Three of these gears share the load in the first stage of a robot joint's gearbox. Design one.

- It meshes with a 23-tooth sun and, on its other side, a 73-tooth internal ring; module 1, pressure angle 20°, centre distance 24 mm.
- Each mesh should have 0.05 mm of backlash; sun and ring each provide 0.025 mm.
- It turns on a hardened pin, 7.995 mm across, through a caged row of 1.5 mm needles that run directly on pin and gear. The cage is 5 mm long.
- Washers on both sides leave 5.15 mm between them.
- At peak, the sun's mesh carries 113 N and the pin about 225 N. Direction reverses.
- Speed on the pin: 1,680 rpm at full motor speed.
- Greased for life.
- 15,000 gears a year.

The centre distance settles the teeth: 2 × 24 - 23 = 25. The bore is also the needles' outer raceway, so tooth and bore both need a hard skin over a tough core. That means 16MnCr5, turned, hobbed, case-hardened to about 60 HRC and ground.

The gear is 5 mm wide, the length of the needle cage, with 0.15 mm of end play between its washers. By Lewis the root stress is 113 / (5 × 1 × 0.34) = 66 MPa, low enough for teeth that bend both ways.

The bore is 11.015 mm. Less two needles and the pin, that leaves 11.015 - 3 - 7.995 = 0.02 mm of play. The teeth are cut 0.025 mm thin, this gear's half of the backlash. With 5.7 mm between bore and tooth root, the rim stays round under load. Bore and tips have 0.3 mm chamfers.

The part in FreeCAD (millimetres):

```python
"""Input planet."""

import math
import FreeCAD as App
import Part
from FreeCAD import Vector

BORE_OVER = 0.015
EDGE = 0.3  # broken edge
MODULE, PRESSURE_ANGLE = 1, 20
PLANET_TEETH = 25
BACKLASH = 0.025  # off each wheel's teeth
PLANET_D = MODULE * (PLANET_TEETH + 2)
INPUT_FACE = 5
PLANET_BORE = 11


def polar(radius, angle):
    return Vector(radius * math.cos(math.radians(angle)), radius * math.sin(math.radians(angle)), 0)


def ring_section(bore, outside, length, edge):
    inner, outer = bore / 2, outside / 2
    points = [
        (inner + edge, 0), (outer - edge, 0),
        (outer, edge), (outer, length - edge),
        (outer - edge, length), (inner + edge, length),
        (inner, length - edge), (inner, edge),
    ]
    return Part.Face(Part.makePolygon([Vector(x, 0, z) for x, z in points + points[:1]]))


def flank(teeth, start_d, tip_d, thinner, steps=4):
    """(radius, angle from the tooth's middle) along an involute flank."""
    alpha = math.radians(PRESSURE_ANGLE)
    base = MODULE * teeth / 2 * math.cos(alpha)
    half = (math.pi / 2 - thinner / MODULE) / teeth + math.tan(alpha) - alpha
    first, last = (math.sqrt(max((d / 2 / base) ** 2 - 1, 0)) for d in (start_d, tip_d))
    rolls = [first + (last - first) * k / steps for k in range(steps + 1)]
    return [(base * math.hypot(1, t), math.degrees(half - t + math.atan(t))) for t in rolls]


def spline(points):
    curve = Part.BSplineCurve()
    curve.interpolate(points)
    return curve.toShape()


def toothed(teeth, root_d, tip_d, thinner):
    """The outline of an involute wheel, with a tooth on +x."""
    side, pitch = flank(teeth, root_d, tip_d, thinner), 360 / teeth
    (foot, wide), (tip, narrow) = side[0], side[-1]
    edges = []
    for a in (k * pitch for k in range(teeth)):
        edges += [
            spline([polar(r, a - half) for r, half in side]),
            Part.Arc(polar(tip, a - narrow), polar(tip, a), polar(tip, a + narrow)).toShape(),
            spline([polar(r, a + half) for r, half in reversed(side)]),
            Part.Arc(polar(foot, a + wide), polar(root_d / 2, a + pitch / 2), polar(foot, a + pitch - wide)).toShape(),
        ]
    return Part.Face(Part.Wire(edges))


def wheel_outline(teeth):
    return toothed(teeth, MODULE * (teeth - 2.5), MODULE * (teeth + 2) + 0.1, BACKLASH)


face = INPUT_FACE

blank = ring_section(PLANET_BORE + BORE_OVER, PLANET_D, face, EDGE).revolve(Vector(0, 0, 0), Vector(0, 0, 1), 360)
blank.rotate(Vector(0, 0, 0), Vector(0, 0, 1), 180)  # the seam lies in a gap between teeth
wheel = blank.common(wheel_outline(PLANET_TEETH).extrude(Vector(0, 0, face)))

result = wheel
Part.show(result)
```
